Carries control units in the rear of a mobile robot, above a lower layer of power electronics. Datum: x from the middle, y forward from the wheel axle, z from the ground, in mm.

- Stands on four pillars, tops at z = 100, M5 threads at (±138, -190) and (±138, -300).
- Carries a computer (0.95 kg, M4 at x -66, y -141 and -283), a safety controller (M4 at x 200, y -204 and -306), a radio (M4 at x -218, same y) and a circuit board (M3 at 67 ± 50, -212 ± 70).
- Four M5 cover pillars stand on it at (±180, -160) and (±45, -308).
- Units below reach z = 89.
- Keep clear: posts from |x| = 247; a shelf behind y = -330; the wheel suspension, |x| above 165 and y above -137.
- Cables need tying down.
- 500 a year, indoors.

Everything sits at one height, so a flat sheet does the job, and the laser cuts outline and holes together with no folding.

I use 2 mm DC01. With the computer's 9.3 N at the middle of the 276 mm between pillars, the sheet sags 9.3 x 276³ / (48 x 210,000 x 129) = 0.15 mm, so it needs no flanges.

The outline is a T. Wings reach x = ±244, 3 mm short of the posts, to carry the radio and safety controller. They stop at y = -148, clear of the suspension; between the wheels the sheet runs on to y = -125.

Two millimetres is too thin for good threads, so the units and cover pillars screw into clinch nuts pressed in from below. The four support holes are plain 5.5 mm. Twelve 4.8 mm holes take push-in cable ties. Zinc plating protects the sheet.

The model, in OpenSCAD:

```openscad
// Tray.

$fn = 96;

CLEAR_5 = 5.5;  // ISO 273 clearance hole
// for self-clinching nuts, in sheet
CLINCH_HOLE_3 = 4.2;
CLINCH_HOLE_4 = 5.4;
CLINCH_HOLE_5 = 6.4;
RIB_X = 138;
TRAY_PILLARS_Y = [-190, -300];
REAR_WELLS = [for (p = [[180, 160], [45, 308]], s = [1, -1]) [s * p.x, p.y]];
TRAY_Z = 100;
TRAY_Y = [-319, -125];
TRAY_HALF = 148;
WING_HALF = 244;
WING_Y = -148;
TRAY_THICKNESS = 2;
TRAY_CORNER = 6;
TIE_HOLE = 4.8;  // for push-in cable ties
TRAY_TIES = [
    for (s = [1, -1], p = [[20, -131], [75, -131], [140, -135], [142, -245], [95, -312], [232, -160]])
        [s * p.x, p.y]
];
COMPUTER = [116, 130, 45];
COMPUTER_AT = [-66, -212];
RADIO = [40, 90, 26];
RADIO_AT = [-218, -255];  // in a rear corner, with only plastic round it
SAFETY = [84, 90, 45];
SAFETY_AT = [200, -255];
STOP_BOARD = [110, 150];
STOP_BOARD_AT = [67, -212];
BOARD_MARGIN = 5;
EAR = 6;  // from a module's case to its fixing holes

function grid(x, y) = [for (sx = [1, -1], sy = [1, -1]) [sx * x, sy * y]];

// The two fixing holes of a bought module.
function module_holes(size, centre = [0, 0]) =
    [for (s = [1, -1]) centre + [0, s * (size.y / 2 + EAR)]];

function board_holes(size, centre = [0, 0]) =
    [for (p = grid(size.x / 2 - BOARD_MARGIN, size.y / 2 - BOARD_MARGIN)) centre + p];

module holes(points, d) {
    for (p = points)
        translate(p)
            circle(d = d);
}

TRAY_PILLARS = [for (y = TRAY_PILLARS_Y, s = [1, -1]) [s * RIB_X, y]];
COVER_PILLARS = [for (p = REAR_WELLS) -p];
TRAY_MODULE_SCREWS = concat(
    module_holes(COMPUTER, COMPUTER_AT),
    module_holes(SAFETY, SAFETY_AT),
    module_holes(RADIO, RADIO_AT)
);

right = [
    [WING_HALF, TRAY_Y[0]],
    [WING_HALF, WING_Y],
    [TRAY_HALF, WING_Y],
    [TRAY_HALF, TRAY_Y[1]]
];

module outline() {
    // Rounds the outer and the inner corners.
    offset(r = -TRAY_CORNER)
        offset(r = 2 * TRAY_CORNER)
            offset(delta = -TRAY_CORNER)
                polygon(concat(right, [for (i = [3:-1:0]) [-right[i].x, right[i].y]]));
}

module tray() {
    translate([0, 0, TRAY_Z])
        linear_extrude(height = TRAY_THICKNESS)
            difference() {
                outline();
                holes(TRAY_TIES, TIE_HOLE);
                holes(TRAY_PILLARS, CLEAR_5);
                holes(COVER_PILLARS, CLINCH_HOLE_5);
                holes(TRAY_MODULE_SCREWS, CLINCH_HOLE_4);
                holes(board_holes(STOP_BOARD, STOP_BOARD_AT), CLINCH_HOLE_3);
            }
}

tray();
```
